An air conditioner's indoor unit needs a mounting that one fitter screws to a wall, levels, and then hangs the unit on without tools. Heights are from the unit's underside, sideways places from its middle. The unit's back is 2.5 mm thick and stands 1 mm off the wall; it has two openings 86 mm wide at ±210, with their top edges at 242. Between -350 and 263 the back is hollow up to a height of 235, with over 10 mm of room for screw heads below 60 and above 220. Low down, at ±150, two sprung barbs 10 mm wide reach down to a height of 8, between 4.5 and 11 mm from the wall, and want a ledge at 10 to catch in; there is room for it up to 18 mm out. The mounting must hold 200 N, with the weight 90 mm off the wall, on 4.2 mm screws in plugs. It stays indoors, behind a unit 800 mm wide, and 200,000 are needed a year.

The plate must be thin, stiff at the hooks and cheap in large numbers, so it is 1 mm galvanised steel from a progressive die. It measures 680 x 216 mm; three windows of 180 x 120 save weight.

Two hooks 80 mm wide are bent out and up from the top edge. Their ledges lie at 242, and their tips rise 7 mm in front of the unit's back. If they share the load evenly, each carries 100 N down and 200 x 90 / 230 / 2 = 39 N outward. Two screws stand right under each hook. There the moment is 100 x 5 + 39 x 22 = 1,360 N·mm, and 70 mm of sheet takes it at 116 MPa.

Two flanges below, each with a 20 x 7 mm eye, catch the barbs and leave them 5 mm of play to each side.

The plate first hangs by a round hole in the middle. The other six holes are upright slots, 9 x 5 mm. The upper four let it turn by 2.4 / 235, or 0.6 degrees, each way before they are tightened. The lower two lie 180 mm below the middle screw and have only 0.4 mm of play sideways, or 0.1 degrees, so their plugs are drilled once the plate is level.

The part in CadQuery (millimetres):

```python
"""Wall plate. It hangs by its middle screw and is levelled in the upper slots; two screws stand right under each hook.

The origin is the plate's middle, on the wall and 127 mm (PLATE_Z) above the unit's underside; -Y points into the room.
"""

import cadquery as cq

PLATE_T, PLATE_W, PLATE_H, PLATE_Z = 1, 680, 216, 127
HOOK_X, HOOK_W, HOOK_Z, HOOK_OUT, HOOK_TIP = 210, 80, 115, 6.5, 7
LATCH_X = 150
LATCH_W = 60
LATCH_Z = 10
LATCH_OUT = 17
LATCH_Y = -11
LATCH_EYE = (LATCH_Y + 3.2, (20, 7))  # its middle and size
PLATE_WINDOWS, PLATE_WINDOW, PLATE_HOLE, PLATE_SLOT = (-220, 0, 220), (180, 120), 5, 9
PLATE_HOLES = [(0, 100), *((s * HOOK_X + dx, 100) for s in (-1, 1) for dx in (-25, 25)), (-200, -80), (200, -80)]

# The strips are bent at an inner radius of t
t = PLATE_T
r = 2 * t
foot = LATCH_Z - PLATE_Z - t  # underside of the latch flange


def hook(x):
    """A hook, stepped out from the top edge of the plate."""
    return (
        cq.Workplane("YZ", origin=(x, 0, 0))
        .moveTo(0, PLATE_H / 2)
        .lineTo(0, HOOK_Z - r)
        .tangentArcPoint((-r, r))
        .lineTo(-HOOK_OUT + r, HOOK_Z)
        .tangentArcPoint((-t, t))
        .lineTo(-HOOK_OUT + t, HOOK_Z + HOOK_TIP)
        .lineTo(-HOOK_OUT, HOOK_Z + HOOK_TIP)
        .lineTo(-HOOK_OUT, HOOK_Z + t)
        .tangentArcPoint((r, -r))
        .lineTo(-r, HOOK_Z - t)
        .tangentArcPoint((t, -t))
        .lineTo(-t, PLATE_H / 2)
        .close()
        .extrude(HOOK_W / 2, both=True)
    )


def flange(x):
    """A latch flange, bent out from the bottom edge of the plate."""
    return (
        cq.Workplane("YZ", origin=(x, 0, 0))
        .moveTo(0, -PLATE_H / 2)
        .lineTo(0, foot + r)
        .tangentArcPoint((-r, -r))
        .lineTo(-LATCH_OUT, foot)
        .lineTo(-LATCH_OUT, foot + t)
        .lineTo(-r, foot + t)
        .tangentArcPoint((t, t))
        .lineTo(-t, -PLATE_H / 2)
        .close()
        .extrude(LATCH_W / 2, both=True)
    )


plate = cq.Workplane("XZ").rect(PLATE_W, PLATE_H).extrude(PLATE_T).edges("|Y").fillet(5)
windows = (
    cq.Workplane("XZ")
    .pushPoints([(x, 0) for x in PLATE_WINDOWS])
    .rect(*PLATE_WINDOW)
    .extrude(PLATE_T)
    .edges("|Y")
    .fillet(10)
)
screw = cq.Workplane("XZ").pushPoints(PLATE_HOLES[:1]).circle(PLATE_HOLE / 2).extrude(PLATE_T)
slots = cq.Workplane("XZ").pushPoints(PLATE_HOLES[1:]).slot2D(PLATE_SLOT, PLATE_HOLE, 90).extrude(PLATE_T)
plate = plate.cut(windows).cut(screw).cut(slots)

for s in (-1, 1):
    plate = plate.union(hook(s * HOOK_X)).union(flange(s * LATCH_X))

eyes = (
    cq.Workplane("XY", origin=(0, 0, foot))
    .pushPoints([(s * LATCH_X, LATCH_EYE[0]) for s in (-1, 1)])
    .rect(*LATCH_EYE[1])
    .extrude(2 * PLATE_T, both=True)
    .edges("|Z")
    .fillet(1)
)

result = plate.cut(eyes)
```
